- Closes the thermometer port of a brew kettle until the owner fits a thermometer.
- Screws into a 1/2 NPT socket, 25 mm across outside. Datum: the socket's mouth. The thread room is 17 mm deep; behind it a 16 mm hole opens into the pot.
- It seals on the taper with PTFE tape, two turns past hand tight, which is 11.8 mm in.
- Comes out from outside with an ordinary spanner, again and again.
- The tap's lever swings past 53 mm below the axis.
- Holds back hot brew at 100 °C and 4 kPa; cleaners too.
- One per kettle, 10,000 a year.

A pipe taper seals only if it wedges before anything else touches. The shank is therefore 17 mm long against 11.8 mm of entry, and the head stays 5 mm clear of the socket's mouth. The tip stops 5 mm short of the socket's floor.

The thread is 14 mm long. Its crests follow the 1 in 16 taper for the first 9.4 mm and then run parallel at 21.3 mm. A 1.5 mm chamfer at the tip starts it in the socket.

I turn it from 28 mm hexagon bar in 304, which matches a stainless port in brew and cleaners. The bar's own flats make the head, so nothing is milled. The head is 6 mm high, and its corners are chamfered at 30° on both sides. They reach 16 mm from the axis, far from the lever. The plug is solid, so the thread is the only way out for the liquid.

The model, in CadQuery:

```python
"""Plug. y = 0 is its tip."""

from math import radians, sqrt, tan
import cadquery as cq

NPT = 21.3
NPT_TAPER = 1 / 16
NPT_TIP = 20.71
NPT_SHANK = 17
NPT_LEAD = 1.5
PLUG_AF = 28
PLUG_HEAD = 6


def across_y(y):
    """The plane square to the y axis at y, facing +y, with its x upright."""
    return cq.Plane(origin=(0, y, 0), xDir=(0, 0, 1), normal=(0, 1, 0))


def hexagon(af, start, end):
    """A hexagon bar from start to end along the y axis, its corners chamfered at 30 degrees."""
    r, corner = af / 2, af / sqrt(3) + 0.1
    chamfer = (corner - r) * tan(radians(30))
    envelope = turned([(0, start), (r, start), (corner, start + chamfer),
                       (corner, end - chamfer), (r, end), (0, end)])
    return (
        cq.Workplane(across_y(start))
        .polygon(6, 2 * af / sqrt(3))
        .extrude(end - start)
        .intersect(envelope)
    )


def turned(profile):
    """The solid of a closed profile of (radius, place along the axis)."""
    return cq.Workplane("XY").polyline(profile).close().revolve(360, (0, 0), (0, 1))


def npt_male():
    """(radius, distance from the tip) along the crests of a male pipe thread."""
    return [(NPT_TIP / 2 - NPT_LEAD, 0), ((NPT_TIP + NPT_LEAD * NPT_TAPER) / 2, NPT_LEAD),
            (NPT / 2, (NPT - NPT_TIP) / NPT_TAPER), (NPT / 2, NPT_SHANK)]


plug = hexagon(PLUG_AF, -NPT_SHANK - PLUG_HEAD, -NPT_SHANK).union(
    turned([(0, 0), *[(r, -along) for r, along in npt_male()], (0, -NPT_SHANK)])
)

result = plug
```
